One retaining piece is to serve two shaft ends in a band saw, so we need 6,000 a year for 3,000 saws. At each end an M8 cap screw, with a 13 mm head, goes into the shaft and must hold a ball bearing's inner ring against its shoulder. The shaft stops 0.5 mm short of the ring's face.

- End A: shaft 25 mm, inner ring 33.6 mm outside. A bore of 46 mm surrounds it.
- End B: shaft 17 mm, inner ring 24.4 mm outside. The outer ring's face begins at 33.8 mm diameter and turns with the wheel, so it mustn't be touched. Between the two rings a seal turns with it, 0.3 mm below the face; that mustn't be touched either.

The axial load is about 60 N, from the tilt of the wheel. There is fine sawdust about.

The two bearings set the diameter between them. It must be well over 25 mm to catch the ring at end A, and under 33.8 mm to stay off the turning ring at end B. At 30 mm it reaches 2.5 mm beyond the larger shaft, and clears the outer ring by 1.9 mm all round. At end B it overhangs the turning seal by 2.8 mm, with 0.3 mm between them, so the disc must be flat.

The hole is 8.5 mm for the M8 screw. Because the shaft stops short, the washer bears on the ring and not on the shaft, as long as the screw is tightened gently. At end A the disc spans the 25 mm shaft, and there it yields at about 5 kN; the usual 25 N m for an M8 pulls some 16 kN, and would dish it onto the shaft. So both screws get 5 N m and threadlocker: that is about 3 kN, against a load of 60 N.

A flat disc needs no turning: it is laser-cut from 3.04 mm S235. Tumbling takes off the burr, which would otherwise hold the washer off the ring's face, and blackening protects it.

The part in build123d (millimetres):

```python
"""End washer."""

from build123d import *

ADD = Mode.ADD
STRIP_T = 3.04


def figure(points, mode=ADD):
    """Adds a polygon to the sketch; a third number rounds that corner."""
    face = Face(Wire.make_polygon([p[:2] for p in points]))
    for p in points:
        if len(p) > 2:
            face = face.fillet_2d(p[2], [face.vertices().sort_by_distance(p[:2])[0]])
    add(face, mode=mode)


def turned(profile, mode=ADD):
    """Revolves a profile of (r, z) about z."""
    with BuildSketch(Plane.XZ) as half:
        figure(profile)
    revolve(half.sketch, Axis.Z, mode=mode)


bore = 8.5
outside = 30
length = STRIP_T

with BuildPart() as part:
    turned([(bore / 2, 0), (outside / 2, 0), (outside / 2, length), (bore / 2, length)])

result = part.part
```
